When a rail trolley is driven hard into a buffer with an empty hook, it tries to tip. Small rollers under the rail's flange hold it down; otherwise they run free.

- Axle: fixed steel journal, 13.95 mm diameter, 13 mm below the flange.
- Along the axle: 12.4 mm between a 22 mm collar and a circlip.
- Track: flat steel underside, clear from 95 to 110 mm off the rail's centre; beyond that, notches for the limit switches are cut into the edge. The collar's face lies at 110.2 mm. The trolley can shift 1.5 mm to either side.
- Load: up to 2.7 kN, briefly, at up to 0.22 m/s or standing.
- The roller must not touch the flange in normal running.
- Wet coal dust; nobody will grease it often.
- 160 a year.

Rare load, slow turning and poor greasing suit a plain roller better than a ball bearing, which would also need seals in 12 mm. I turn it from phosphor bronze bar, so the roller is its own bush on the steel axle.

The outside is 24 mm. With the axle 13 mm below the flange, that leaves a 1 mm gap, enough to run free and small enough to catch a tip early. The bore is reamed to 14, giving 0.05 mm on the journal. At 12 mm wide it has 0.4 mm of end play. With the trolley shifted 1.5 mm it can reach 111.7 mm, and then overhangs a notch by 1.7 mm; over 9 mm of its rim still bears on the flange there, so it can't drop in.

Inside its chamfers the bore bears on 11 mm, so the worst pressure is 2700/(14 × 11) = 18 MPa, modest for bronze that hardly turns under it. All edges carry 0.5 chamfers.

The model, in build123d:

```python
"""Anti-lift roller."""

import math
from build123d import *

EDGE = 0.5  # lead-in chamfer of turned pieces
ROLLER_D = 24
ROLLER = [(ROLLER_D, 98, 110)], [(14, 98, 110)]


def half_outline(outside, inside=(), edge=EDGE, rounds=()):
    """Corners (radius, z) of a turned piece, with its edges broken; those of circlip grooves, and those that get a round, stay sharp."""
    low, high = outside[0][1], outside[-1][2]
    skin = [(d / 2, z) for d, a, b in outside for z in (a, b)]
    hollow = [(d / 2, z) for d, a, b in inside for z in (a, b)]
    if not inside:
        hollow = [(0, low), (0, high)]
    elif inside[-1][2] < high:
        hollow += [(0, inside[-1][2] + 0.3 * inside[-1][0]), (0, high)]  # the drill's point
    loop, out = skin + hollow[::-1], []
    for before, here, after in zip(loop[-1:] + loop, loop, loop[1:] + loop[:1]):
        to_here, to_next = math.dist(before, here), math.dist(here, after)
        convex = (here[0] - before[0]) * (after[1] - here[1]) > (here[1] - before[1]) * (after[0] - here[0])
        if edge and convex and here[0] and here not in rounds and min(to_here, to_next) > 2.2 * edge:
            out += [tuple(h + (o - h) * edge / far for h, o in zip(here, other)) for other, far in ((before, to_here), (after, to_next))]
        else:
            out.append(here)
    return out


def half_section(outside, inside=(), edge=EDGE, rounds=None):
    """rounds gives the radius of each corner that is rounded."""
    with BuildSketch(Plane.XZ) as section:
        Polygon(*half_outline(outside, inside, edge, rounds or ()), align=None)
        for corner, radius in (rounds or {}).items():
            fillet(section.vertices().sort_by_distance((*corner, 0))[0], radius)
    return section.sketch


with BuildPart() as roller:
    revolve(half_section(*ROLLER), Axis.Z)

result = roller.part
```
